We need the shaft for a direct-drive propeller motor that peaks at 21,500 rpm, 0.31 N m and 25 N of upward pull. Zero height is the motor's mounting face.

- Two ball bearings, 6 mm bore, inner rings 7.6 mm outside, at 2.5 to 6.5 and 9.5 to 13.5 mm. The shaft must slide into them by hand.
- The rotor's aluminium bell, with a 6 mm bore from 15.5 to 19.5 mm, which must stay fast on the shaft.
- On top of the bell, a propeller hub 7 mm high with a 5.03 mm bore, then an M5 lock nut 6.4 mm high.
- Below, an M3 × 6 screw with a 0.5 mm washer keeps the rotor from lifting out. Tightening it must not load the bearings.

Propeller strikes are common. 80,000 a year.

Two fits on one shaft settle the steps. The bearing journal is 5.99 mm, so it slides in, and the bell seat is 6.03 mm, a 0.03 mm press. Between them a 7.4 mm collar rests on the upper bearing's inner ring. It is smaller than that ring's 7.6 mm, so it cannot rub the outer one.

The foot stands 0.1 mm below the lower bearing. The washer therefore tightens against the shaft, and the bearings keep that much float.

Just below the bell's top the shaft drops to 5 mm for hub and nut and ends at 33.4 mm, 0.5 mm past the nut. A 2.2 mm hole runs 13 mm down from the top. The foot is tapped M3 for 7 mm, more than the 5.5 mm that the screw enters.

Stainless 420 is turned, hardened along journal and seat, then ground, because both fits are held to hundredths. It also resists wet grass.

CAD program (OpenSCAD, mm):

```openscad
// Motor shaft.

$fn = 96;

M3_CORE = 2.5;
BEARING_BORE = 6;
BEARING_W = 4;
BEARING_ZS = [2.5, 9.5];
TUBE_TOP = BEARING_ZS[1] + BEARING_W;
BELL_WEB = 15.5;
PRESS = 0.03;
LEAD_IN = 0.3;
END_FLOAT = 0.1;
SHAFT_FOOT = BEARING_ZS[0] - END_FLOAT;  // the washer seats on the shaft and cannot jam the bearings
JOURNAL_D = BEARING_BORE - 0.01;
SHAFT_TOP = 33.4;
COLLAR_D = 7.4;
PROP_SHAFT_D = 5;
SHAFT_SEAT_TOP = 19.2;
SHAFT_HOLLOW = 2.2;
SHAFT_HOLLOW_DEPTH = 13;
SHAFT_TAP = 7;
SHAFT_DRILL = 9;
eps = 0.01;

// A blind hole with its drill point; a negative depth goes down.
module drilled(d, mouth, depth) {
    point = sign(depth) * d / 2 / tan(59);
    open = mouth - sign(depth) * eps;
    rotate_extrude()
        polygon([[0, open], [d / 2, open], [d / 2, mouth + depth], [0, mouth + depth + point]]);
}

module motor_shaft() {
    journal = JOURNAL_D / 2;
    seat = (BEARING_BORE + PRESS) / 2;
    tip = PROP_SHAFT_D / 2;
    foot = SHAFT_FOOT;
    c = LEAD_IN;

    difference() {
        rotate_extrude()
            polygon([
                [0, foot], [journal - c, foot], [journal, foot + c],
                [journal, TUBE_TOP], [COLLAR_D / 2, TUBE_TOP], [COLLAR_D / 2, BELL_WEB],
                [seat, BELL_WEB], [seat, SHAFT_SEAT_TOP - c], [seat - c, SHAFT_SEAT_TOP],
                [tip, SHAFT_SEAT_TOP], [tip, SHAFT_TOP - 0.5],
                [tip - 0.5, SHAFT_TOP], [0, SHAFT_TOP]
            ]);
        drilled(SHAFT_HOLLOW, SHAFT_TOP, -SHAFT_HOLLOW_DEPTH);
        drilled(M3_CORE, foot, SHAFT_DRILL);
        translate([0, 0, foot - eps])
            cylinder(r = 3 / 2, h = SHAFT_TAP + eps);
    }
}

motor_shaft();
```
